Design the frame that carries two signal boards on edge in a pump control unit, screens them from the power electronics and supports the middle of the cover. In mm, seen from the rear: x from the case's left, y forward from the rear panel, z above the shelf.

- Control board: left face x 149, lower edge z 14, y 2.5 to 290; M3 screws at y 70, 148, 225 (z 28, 108) and y 254 (z 22, 108). The second board, y 4 to 230, stands on the first six.
- Floor: top z 11; screws from below at x 157, y 80, 162 and 244.
- Cover: underside z 119; screws at x/y 95/98, 95/222 and 138/222; vents end at x 80.
- Heat sink: right side x 139; the power boards above it lie at y 100 to 375.
- A stay at y 70, z 86.5 brings about 50 N along y, to be measured.
- Motor cable: along the left side at z 106.

Room air, 1,500 yearly.

A Z-shaped section does all the jobs, though the screening only in part, with two bends: a foot, an upright wall and a roof. I punch it from 1 mm galvanised steel. The sheet is a conducting screen, and inside the case zinc is protection enough.

- **Wall:** at x 143 to 144, it leaves 4 mm to the heat sink and 5 mm to the control board. It is 200 mm long, 8 mm past the outermost board screws. That is too short to screen the whole of either board: 59.5 mm of the control board and 58 mm of the second stand out behind it, and 28 mm of the control board ahead, the latter beside the power boards. The wall can't be longer, as the control board's cables to the power side pass both its ends. The boards' designer is therefore asked to lay out circuits that pick up noise between y 62 and 262, and to give the control board a ground layer from y 2.5 to 62 and from y 262 to 290, which screens what lies to its right, the second board included. The stay pushes along its plane, where sheet is stiff.
- **Foot:** it turns right, under the control board, because the sink leaves no room on the left.
- **Roof:** it turns left to reach the cover screws at x 95 and ends at x 88, 8 mm short of the vents.
- **Fixings:** eight 4.2 mm holes take pressed-in standoffs. Seven drawn collars give 2.1 mm of M3 thread where plain sheet has 1 mm.
- **Cable:** three pairs of slots leave bridges 4 mm high for cable ties. The rear pair is at y 80, so that its upper slot starts 7.5 mm from the centre of the standoff hole at y 70, z 108; a pressed-in M3 standoff needs about 6 mm to any edge. At y 76 the slot would start only 3.5 mm away, and the 1.4 mm of sheet between them would bulge.

The model, in FreeCAD:

```python
"""Inner frame."""

import FreeCAD as App
import Part
from FreeCAD import Vector

T = 1                                       # sheet; every bend's inside radius is one thickness
MID = T / 2
RELIEF_DEPTH = 3.5
BOTTOM, TOP = 10, 120
FLOOR, DECK = BOTTOM + T, TOP - T           # inner faces of floor and cover
EDGE = 6
COLLAR_H = {3: 1.1, 4: 1.2}
CLINCH_D = 4.2
ROOF_SCREWS = [(95, 98), (95, 222), (138, 222)]
VENT_W = 2
FRAME_X, FRAME_Y, ROOF_Y, ROOF_END = 143, (62, 262), (90, 230), 88
FRAME_SCREWS = [(157, y) for y in (80, 162, 244)]
BRIDGES = [(y, 106) for y in (80, 160, 244)]  # for cable ties, as (y, z); slots stay 7.5 or more from the standoffs' centres
STAY_SCREW = (70, 86.5)


def grid(centre, dx, dy):
    """Screw places: the corners of a rectangle, or the ends of a line if one side is 0."""
    return sorted({(centre[0] + i * dx / 2, centre[1] + j * dy / 2) for i in (-1, 1) for j in (-1, 1)})


STACK_SCREWS = [(y, z) for y in (70, 148, 225) for z in (28, 108)]
CONTROL_SCREWS = [(254, 22), (254, 108)]


def places(way, level, points):
    """Places on the plane x, y or z = level, each with its direction way; points give the other two coordinates."""
    k = "xyz".index(way[1])
    sign = 1 if way[0] == "+" else -1
    direction = Vector(*[sign if i == k else 0 for i in range(3)])
    return [(Vector(*p[:k], level, *p[k:]), direction) for p in points]


def fold(span, path, t=T):
    """Sheet with one square bend over a span along y; path is its middle line in x and z."""
    start, corner, end = [Vector(x, span[0], z) for x, z in path]
    a = (start - corner).normalize()
    b = (end - corner).normalize()
    centre = corner + (a + b) * (1.5 * t)
    middle = (a + b).normalize()

    outer = [centre - b * (2 * t), centre - middle * (2 * t), centre - a * (2 * t)]
    inner = [centre - a * t, centre - middle * t, centre - b * t]
    start_out, start_in = start - b * (t / 2), start + b * (t / 2)
    end_out, end_in = end - a * (t / 2), end + a * (t / 2)
    section = Part.Wire([
        Part.LineSegment(start_out, outer[0]).toShape(),
        Part.Arc(*outer).toShape(),
        Part.LineSegment(outer[2], end_out).toShape(),
        Part.LineSegment(end_out, end_in).toShape(),
        Part.LineSegment(end_in, inner[0]).toShape(),
        Part.Arc(*inner).toShape(),
        Part.LineSegment(inner[2], start_in).toShape(),
        Part.LineSegment(start_in, start_out).toShape(),
    ])
    return Part.Face(section).extrude(Vector(0, span[1] - span[0], 0))


def holes(at, d, depth=T):
    return [Part.makeCylinder(d / 2, depth, point, direction * -1) for point, direction in at]


def windows(points, size, depth=T):
    """Cutters through the wall; points are (y, z), size is (height, width)."""
    return [Part.makeBox(depth, size[1], size[0], Vector(FRAME_X, y - size[1] / 2, z - size[0] / 2))
            for y, z in points]


def collars(part, at, thread=3):
    """Drawn and tapped collars."""
    h = COLLAR_H[thread]
    part = part.multiFuse([Part.makeCylinder((thread + T) / 2, h, point, direction) for point, direction in at])
    return part.cut([Part.makeCylinder(thread / 2, 2 * h, point - direction * h, direction) for point, direction in at])


wall = FRAME_X + MID
frame = fold(FRAME_Y, [(FRAME_SCREWS[0][0] + EDGE, FLOOR + MID), (wall, FLOOR + MID), (wall, DECK - RELIEF_DEPTH)])
roof = fold(ROOF_Y, [(wall, DECK - RELIEF_DEPTH), (wall, DECK - MID), (ROOF_END, DECK - MID)])
part = frame.fuse(roof).removeSplitter()
part = collars(part, places("-z", DECK - T, ROOF_SCREWS) + places("+z", FLOOR + T, FRAME_SCREWS) + places("+x", FRAME_X + T, [STAY_SCREW]))
part = part.cut(
    holes(places("-x", FRAME_X, STACK_SCREWS + CONTROL_SCREWS), CLINCH_D)
    + windows([p for bridge in BRIDGES for p in grid(bridge, 0, 6)], (VENT_W, 5))
)

result = part.removeSplitter()
Part.show(result)
```
